- Cuts grass at the end of a mower's rotating bar, and gives way when it hits a stone. Two a machine, 1,000 a year, plus spares.
- Datum: the cutter's axis. The knife hangs under the bar on a shoulder bolt 300 mm out; the shoulder is 18 mm in diameter and 5.4 mm long.
- The cutting circle is 900 mm in diameter, at 2,000 rpm.
- It must be able to swing right round its bolt. Bolt heads under the bar reach 48 mm from the axis, and the deck's walls stand 461 mm from it.
- Fixed skids pass 8 mm below the shoulder's lower end.
- Soil, stones and wet grass. The operator should get long use from each knife.

The knife is a flat blade, 60 mm wide and 4.76 mm thick, round at the pivot. Its corners reach the 450 mm radius. Swung inward it comes no nearer than 148 mm to the axis, well clear of the bolt heads. An 18.4 mm hole and 0.6 mm of end play let it swing freely.

Its own speed holds it out. At 0.35 kg, with its centre 361 mm from the axis, it pulls 0.35 × 0.361 × 209² = 5.5 kN. The section beside the hole, 41.6 × 4.76 mm, sees 28 MPa on average, so toughness matters more than strength.

42CrMo4 hardened and tempered to 44 HRC keeps an edge but bends before it shatters. Both long sides are ground to 30 degrees over the outer 105 mm, so a blunt knife is turned over and used again, its bevel then facing down. Blanks are laser cut, and the finished knives are paired by weight for balance.

The model, in FreeCAD:

```python
"""Knife."""

from math import radians, sqrt, tan
import FreeCAD as App
import Part
from FreeCAD import Vector

T5 = 4.76
CUT, KNIFE_AT, KNIFE_W, EDGE_L, EDGE_ANGLE = 900, 300, 60, 105, 30  # the knives
KNIFE_HOLE = 18.4
KNIFE_TIP = sqrt(CUT**2 - KNIFE_W**2) / 2 - KNIFE_AT


def knife_blank():
    r = KNIFE_W / 2
    end = Part.Arc(Vector(0, r, 0), Vector(-r, 0, 0), Vector(0, -r, 0)).toShape()
    sides = Part.makePolygon([Vector(0, -r, 0), Vector(KNIFE_TIP, -r, 0), Vector(KNIFE_TIP, r, 0), Vector(0, r, 0)])
    blank = Part.Face(Part.Wire([end] + sides.Edges)).extrude(Vector(0, 0, T5))
    return blank.cut(Part.makeCylinder(KNIFE_HOLE / 2, T5))


def make_knife():
    """Its origin is on its bolt's axis, 300 mm out from the cutter's axis, in its underside as first fitted; x points to its tip.

    It flies out at speed, and swings back under the bar when it strikes. Its second edge serves when the first is blunt."""
    knife = knife_blank()
    x = KNIFE_TIP - EDGE_L
    for s in (-1, 1):
        points = [
            Vector(x, s * KNIFE_W / 2, 0),
            Vector(x, s * (KNIFE_W / 2 - T5 / tan(radians(EDGE_ANGLE))), T5),
            Vector(x, s * KNIFE_W / 2, T5),
        ]
        bevel = Part.Face(Part.makePolygon(points + points[:1]))
        knife = knife.cut(bevel.extrude(Vector(EDGE_L, 0, 0)))
    return knife


result = make_knife()
Part.show(result)
```
